This is the bottom length of a drone's landing leg, between the skid and a sleeve joint higher up. Distances run along the leg from the skid's axis. The skid's fitting has a 16.1 mm bore from 12 to 38 mm, with a shoulder at 12 and an M3 cross bolt at 28. The upper joint has a 16 mm bore from 92 to 128 mm, where it ends in a shoulder; the leg is glued there and crossed by a 3 mm spring pin at 115, parallel to the bolt. The leg leans 23.5 degrees, and a landing on one skid's tip pushes it up with about 540 N. Grass, mud and spray reach it. 1,200 a year.

The two shoulders and bores leave wall and alloy to choose, and the hard landing settles both. Across the leg the push is 540 × sin 23.5° = 215 N. At the upper joint's mouth, 92 mm up, that makes 19.8 N m.

I take 15.9 mm tube with a 1.2 mm wall in 7075-T6. Its section modulus is 189 mm³, so bending gives 105 MPa, and the push along the leg adds 9 MPa. The alloy yields at about 503 MPa, which leaves room for a harder drop.

The tube is sawn to 116 mm and needs no other shaping. Two holes are drilled across it in one plane: 3.4 mm for the bolt and 3 mm for the pin. Both lie inside the fittings, away from the free length. Anodising guards it against mud and chemicals.

The model, in build123d:

```python
"""Lower leg."""

from build123d import *

INCH = 25.4  # metal tube is stocked in inch sizes
M3_CLEAR = 3.4
ROD_WALL = 1.2
LOWER_LEG_D = 5 / 8 * INCH
LOWER_LEG = (12, 128)
GEAR_PIN_D = 3
LEG_PIN_AT = 115
SKID_BOLT = 28


def rod(start, way, d, length):
    """A cylinder from a point along a direction: a boss to add or a hole to subtract."""
    return Solid.make_cylinder(d / 2, length, Plane(start, z_dir=way))


def tube(d, wall, start, end, cross_holes=()):
    """A length of tube along Z, with holes (height, diameter) across it."""
    with BuildPart() as part:
        with BuildSketch(Plane.XY.offset(start)):
            Circle(d / 2)
            Circle(d / 2 - wall, mode=Mode.SUBTRACT)
        extrude(amount=end - start)
        for z, hole in cross_holes:
            add(rod((-d, 0, z), (1, 0, 0), hole, 2 * d), mode=Mode.SUBTRACT)
    return part.part


LEG_PIN = (LEG_PIN_AT, GEAR_PIN_D)
LOWER_LEG_HOLES = [(SKID_BOLT, M3_CLEAR), LEG_PIN]

result = tube(LOWER_LEG_D, ROD_WALL, *LOWER_LEG, LOWER_LEG_HOLES)
```
